- Ties a cart's drawbar to a plastic bush that turns on the cart's front pipe. There are two, and they share the pull.
- Datum: the flat face of an upright 30 mm square tube on the drawbar.
- The bush is 32 mm in diameter and 30 mm long under the saddle. It is acetal, with a 28.6 mm bore on the 28 mm pipe. It lies against that face, across the tube.
- Two M6 threaded seats, 52 mm apart and centred on the bush, stand 1.5 mm proud of the face.
- The bush must be held firmly, so that it turns on the pipe and not in its holder.
- Pull away from the face: about 263 N here with the drawbar in line, and up to 400 N when it is hauled sideways in a sharp bend.
- Indoors, within reach of hands. 120 a year.

The bush needs a strap over its back with an ear on each side: a hat shape with four bends. I cut and fold it from 2 mm DC01, which bends to a 2 mm inside radius without cracking.

The hat is 30.3 mm deep inside. With the seats' 1.5 mm that makes 31.8 mm, against a bush of 32 mm. As the screws pull the ears down, the saddle squeezes the bush by 0.2 mm and grips. It is the bush that gives: its wall is only 1.7 mm of acetal, and a few tens of newtons press it out of round, while the far stiffer steel hardly moves. The bore keeps 0.4 mm of play on the pipe, so the bush still turns there. Inside it is 32.6 mm wide, so the bush drops in freely.

It is 30 mm wide, like the tube. The ears end 10 mm beyond the screws, whose holes are 6.6 mm. Each ear carries half the 400 N on a lever of 8.7 mm: 200 x 8.7/20 = 87 MPa. The back, taken as a simple beam, would see 173 MPa; the legs hold its ends and relieve it. Tumbling takes off the sharp edges before powder coating.

The part in build123d (millimetres):

```python
"""Pipe saddle. Squeezes a bush as its ears are screwed down onto the tube's threaded seats.
z = 0 is the ears' underside, 1.5 above the tube's face; x runs along the tube, and z away from its face."""

from build123d import *

TAB_T = 2
TUBE = 30
SADDLE_SCREWS = 52
CLAMP_GAP = 0.2
NUT_HEAD = 1.5
BAR_BUSH_D = 32
SADDLE_RISE = BAR_BUSH_D - NUT_HEAD - CLAMP_GAP
BASE = (Align.CENTER, Align.CENTER, Align.MIN)
SIDES = (1, -1)
CLEAR = {3: 3.4, 4: 4.5, 5: 5.5, 6: 6.6, 8: 9}


def grid(size, at=(0, 0)):
    """The corners of a rectangle, or the ends of a line."""
    return sorted({(at[0] + i * size[0] / 2, at[1] + j * size[1] / 2) for i in SIDES for j in SIDES})


def holes(d, length, places):
    """Cuts holes that run from each place along its z."""
    with Locations(*places):
        Cylinder(d / 2, length, align=BASE, mode=Mode.SUBTRACT)


def outline(points, radius=0, plane=Plane.XY):
    """A polygon; a point's third number, or else radius, rounds its corner."""
    with BuildSketch() as shape:
        with BuildLine():
            Polyline(*[p[:2] for p in points], close=True)
        make_face()
        for x, y, *own in points:
            if r := own[0] if own else radius:
                fillet(shape.vertices().sort_by_distance((x, y, 0))[0], r)
    return plane * shape.sketch


def bent(points, t, radii, plane=Plane.XY):
    """The section of a sheet with square bends: points lie on one face, the metal to their left; radii are inside."""
    ways = [(Vector(*b) - Vector(*a)).normalized() for a, b in zip(points, points[1:])]
    lefts = [Vector(-w.Y, w.X) * t for w in ways]
    near, far = [(*points[0], 0)], [(points[0][0] + lefts[0].X, points[0][1] + lefts[0].Y, 0)]
    for k, r in enumerate(radii):
        corner, inward = Vector(*points[k + 1]) + lefts[k] + lefts[k + 1], ways[k].cross(ways[k + 1]).Z > 0
        near.append((*points[k + 1], r + t * inward))
        far.append((corner.X, corner.Y, r + t * (not inward)))
    near.append((*points[-1], 0))
    far.append((points[-1][0] + lefts[-1].X, points[-1][1] + lefts[-1].Y, 0))
    return outline(near + far[::-1], plane=plane)


ear, half, rise = SADDLE_SCREWS / 2 + 10, BAR_BUSH_D / 2 + 0.3, SADDLE_RISE
with BuildPart() as saddle:
    extrude(bent([(-ear, 0), (-half, 0), (-half, rise), (half, rise), (half, 0), (ear, 0)], TAB_T, [TAB_T] * 4, Plane.XZ), TUBE / 2, both=True)
    holes(CLEAR[6], TAB_T, [Pos(p) for p in grid((SADDLE_SCREWS, 0))])

result = saddle.part
```
